This plate closes the front of a 28 mm DC motor and joins it to a gearhead. It also holds the tube that carries the magnet and both rotor bearings. Distances run back from the face that meets the gearhead's adapter.

- Adapter: centring bore 9 mm; three M2 screws on a 14.6 mm circle enter 3 mm deep.
- Housing: bore 23 mm, outside 28 mm, front end at 2.4 mm.
- Bearing tube: nose 10.025 mm across and 4.5 mm long, behind which a 12 mm collar stops at 5.9 mm.
- Coil: turns from 6.5 mm on, with only 0.25 mm of air to housing and magnet, so tube and housing must be concentric.
- Front bearing: 7 mm across, fitted from the front after the tube. A 5 mm sleeve turns in front of it.
- Load: 16 mNm of motor reaction.
- 2,000 a year, for clean-room air at 0 to 60 °C, wiped with isopropanol.

The plate has to hold tube and housing on one axis, because the coil has only 0.25 mm of air. The 23.03 mm spigot and the 10 mm tube bore both face the rear, so they can be turned in one chucking. Free-cutting steel suits these fits and the small threads. Zinc plating keeps rust off, with the fits masked.

The flange is 2.4 mm thick. The spigot adds 3.5 mm, which gives the tube's 4.5 mm nose its seat and the collar a face to stop on. It ends 0.6 mm short of the coil.

Ahead of the tube the bore is still 7.4 mm, so the 7 mm bearing can pass from the front. In front, a pilot 8.98 mm across and 1.2 mm long centres the adapter and still has a 0.8 mm wall round that bore.

Three M2 threads go through the plate. The motor's reaction loads each screw with only 16/(3 × 7.3) = 0.7 N.

The part in CadQuery (millimetres):

```python
"""Front plate."""

import cadquery as cq

EDGE = 0.3
SHELL_TIGHT = 0.03
SLIDE = 0.02
M2 = 2
PLATE_D, PLATE_T, PLATE_EDGE = 27.4, 2.4, 0.6
HOUSING_BORE = 23
PLATE_SPIGOT = 3.5
MOTOR_PILOT_D, MOTOR_PILOT_L, PLATE_BORE, MOTOR_PCD, MOTOR_SCREWS = 9, 1.2, 7.4, 14.6, 3
TUBE_D = 10
TUBE_NOSE = 4.5

result = (
    cq.Workplane("XY")
    .circle(PLATE_D / 2)
    .extrude(PLATE_T)
    .faces("<Z").edges().chamfer(PLATE_EDGE)
    .faces(">Z").workplane()
    .circle((HOUSING_BORE + SHELL_TIGHT) / 2)
    .extrude(PLATE_SPIGOT)
    .faces("<Z").workplane()
    .circle((MOTOR_PILOT_D - SLIDE) / 2)
    .extrude(MOTOR_PILOT_L)
    .faces("<Z").edges().chamfer(EDGE)
    .faces(">Z").workplane()
    .hole(PLATE_BORE)
    .faces(">Z").workplane()
    .hole(TUBE_D, TUBE_NOSE + EDGE)
    .faces(">Z").edges().chamfer(EDGE)
    .faces(">Z").workplane()
    .polarArray(MOTOR_PCD / 2, 0, 360, MOTOR_SCREWS)
    .hole(M2)
)
```
